On top of a carrier's body, this plate closes the strip between a lift column and the side wall. Fitters must be able to draw it out sideways, once the column's outer cover is off, to reach the cylinders below. Take the column's axis as datum. A frame rail 60 mm wide runs lengthwise with its middle 85 mm outward, with M4 threads at 250 and 350 mm to the front and to the rear; the side wall's lip lies 150 to 175 mm outward at the same height. Hoods begin 400 mm to either side. The outer half of a fixed sheet sleeve, 198 mm across and 372 mm lengthwise, stands on the plate, and the middle plate of the top ends at the axis. The yearly need is 160.

The plate can only slide outward if it doesn't close round the column. So it is a C: its inner edge lies on the column's axis, 0.25 mm back for the seam, and a cut-out opens toward that edge. The cut-out is 364 mm long and reaches 95 mm outward. The sleeve's half, whose outside is at 99 and 186 mm, therefore stands on the plate just behind the edge and can be welded there.

Outside the column an 80 mm strip is left. It rests on the rail and on the wall's lip, so 3 mm S235 is stiff enough for a hand or a tool. The length is 798 mm, which leaves 1 mm to each hood. Four 4.5 mm holes match the rail's threads. It is one flat laser-cut blank with no bends, and turned round it serves the other side too.

CAD program (OpenSCAD, mm):

```openscad
// Side plate. x = 0 is the carrier's middle, so the column's axis stands at x = 325, y = 0; x points outward, and the underside lies on z = 0.

$fn = 96;

WIDTH = 1000;
LENGTH = 1600;
MIDDLE = LENGTH / 2;
// the top's thickness, and the gap where it is parted at the columns' axes, so that its sides slide out
TOP_PLATE = 3;
TOP_SEAM = 0.5;
HOOD_LENGTH = 400;
FRAME_SCREW = 4;  // the thread that a wall of the frame holds
RAIL_X = 410;
TOP_SCREWS_Y = [450, 550, 1050, 1150];  // of the side plates, in the rails
COLUMN_X = 325;
SHROUD = [198, 372];
CLEAR = [[3, 3.4], [4, 4.5], [5, 5.5], [6, 6.6], [8, 9], [10, 11], [12, 13.5], [16, 17.5]];
eps = 0.01;

module rounded_rectangle(size, r) {
    offset(r = r)
        square([size[0] - 2 * r, size[1] - 2 * r], center = true);
}

// The share of the top between two values of x, round the columns.
module top_outline(start, end) {
    difference() {
        translate([(start + end) / 2, 0])
            rounded_rectangle([end - start, LENGTH - 2 * HOOD_LENGTH - 2], 2);
        for (x = [-COLUMN_X, COLUMN_X])
            translate([x, 0])
                rounded_rectangle([SHROUD[0] - 8, SHROUD[1] - 8], 5);
    }
}

difference() {
    linear_extrude(height = TOP_PLATE)
        top_outline(COLUMN_X + TOP_SEAM / 2, WIDTH / 2);
    for (y = TOP_SCREWS_Y)
        translate([RAIL_X, y - MIDDLE, -eps])
            cylinder(h = TOP_PLATE + 2 * eps, d = lookup(FRAME_SCREW, CLEAR));
}
```
